- Inside a sealed tube with a 104 mm bore, six motor controllers lie under an aluminium tray. This part takes their heat to the tube's end cap, which is in the water, and holds the tray to the cap.
- Datum: the cap's inner face and the tube's axis.
- Cap: a flat ring, 85 to 103 mm across, with two M4 threads 46 mm either side of the axis and 6 mm above it.
- Tray: 2 mm thick, 94 wide, its top 1 mm above the axis. The controllers' middle is 66 mm from the cap.
- Screws from below, M3: at x = 0 and ±28, 37 and 95 mm from the cap; at x = ±14, 35 and 97 mm from it.
- A circuit board above needs M3 threads at x = ±38, 26 and 66 mm from the cap.
- Cable grommets in the tray begin 104.5 mm from the cap.
- Heat: about 33 W at most. Dry air.
- 30 needed each year.

Heat has to travel 66 mm to the cap. The tray alone, 94 × 2 mm, would drop 84 K at 33 W. A plate of 6061, 84 × 10 mm, drops 33 × 0.066 / (167 × 0.00084) = 16 K over that length, so thickness settles the part.

But the plate touches the cap only at its two ears. Gathering the heat toward them adds about 4 K, and 16.5 W through 8 mm of each ear, 12 × 10 mm in section, adds 16.5 × 0.008 / (167 × 0.00012) = 7 K. The two seats have about 130 mm² between them, so 0.03 mm of thermal paste at 1 W/mK adds 33 × 0.00003 / (1 × 0.00013) = 8 K. Over the controllers the plate is thus about 35 K warmer than the cap.

The part is milled from plate and stays bare, since a coating would add resistance at the joints. These are pasted.

It is 102 mm long, which stops 2.5 mm short of the grommets. At the cap it widens to 100 mm, so that two ears bear on the cap's ring. Their upper corners pass the tube's bore with 0.8 mm to spare.

The ears are 12 mm long and drilled 4.5 mm for M4 screws. Ahead of them the plate narrows to 76 mm. This leaves room for the 7 mm screw heads, and lets the inside corners have a 4.5 mm radius that ends where the heads begin.

Fourteen M3 threads go right through, ten for the tray and the controllers' holder, four for the board.

CAD program (build123d, mm):

```python
"""Heat plate.

The cap's inner face is at y = 106, and the plate runs from it toward -y. It lies on the tray at z = 0, which is 1 above the tube's axis.
"""

from build123d import *

CLEAR = {2: 2.4, 2.5: 2.9, 3: 3.4, 4: 4.5, 5: 5.5}  # clearance holes by thread
TUBE_L = 300
MAIN_Y = -20
SPIGOT_L = 24
MAIN_REAR = MAIN_Y + TUBE_L / 2
HEAT_T = 10
HEAT_FRONT = 4
HEAT_REAR = MAIN_REAR - SPIGOT_L
HEAT_EAR = 12
HEAT_BOLT = 46
HEAT_OUTLINE = [(42, HEAT_FRONT, 3), (42, 83, 3), (38, 87, 4.5), (38, HEAT_REAR - HEAT_EAR, 4.5), (50, HEAT_REAR - HEAT_EAR, 0.5), (50, HEAT_REAR, 0)]
POWER_Y = 60
POWER_HOLES = (76, 40)
ESC_PITCH = 14
ESC_Y = 40
RACK_SCREWS = (4 * ESC_PITCH, 58)
PLATE_SCREWS = (2 * ESC_PITCH, 62)
SIDES = (1, -1)
CORNERS = [(1, -1), (-1, -1), (1, 1), (-1, 1)]


def outline(corners):
    """A face through (u, v, corner radius)."""
    with BuildSketch() as sketch:
        Polygon(*[c[:2] for c in corners], align=None)
        for u, v, radius in corners:
            if radius:
                fillet(sketch.vertices().sort_by_distance((u, v, 0))[0], radius)
    return sketch.sketch


def both_ends(half):
    return [*half, *[(-u, v, r) for u, v, r in reversed(half)]]


def grid(pitches, centre=(0, 0)):
    return [(centre[0] + a * pitches[0] / 2, centre[1] + b * pitches[1] / 2) for a, b in CORNERS]


def frame(origin, z_dir, x_dir=None):
    return Plane(origin, x_dir=x_dir, z_dir=z_dir).location


POWER_AT = grid(POWER_HOLES, (0, POWER_Y))
RACK_EARS = [(k * RACK_SCREWS[0] / 2, s * RACK_SCREWS[1] / 2) for s in SIDES for k in (-1, 0, 1)]  # each controller has a screw beside both its ends
RACK_AT, PLATE_AT = [(x, ESC_Y + y) for x, y in RACK_EARS], grid(PLATE_SCREWS, (0, ESC_Y))
HEAT_THREADS = [*RACK_AT, *PLATE_AT, *POWER_AT]
HEAT_EARS = [frame((s * HEAT_BOLT, HEAT_REAR - HEAT_EAR, HEAT_T / 2), (0, -1, 0)) for s in SIDES]


def heat_plate_sketch():
    return outline(both_ends(HEAT_OUTLINE))


with BuildPart() as plate:
    extrude(heat_plate_sketch(), HEAT_T)
    with Locations(*HEAT_THREADS):
        Hole(3 / 2)
    with Locations(*HEAT_EARS):
        Hole(CLEAR[4] / 2, HEAT_EAR)

result = plate.part
```
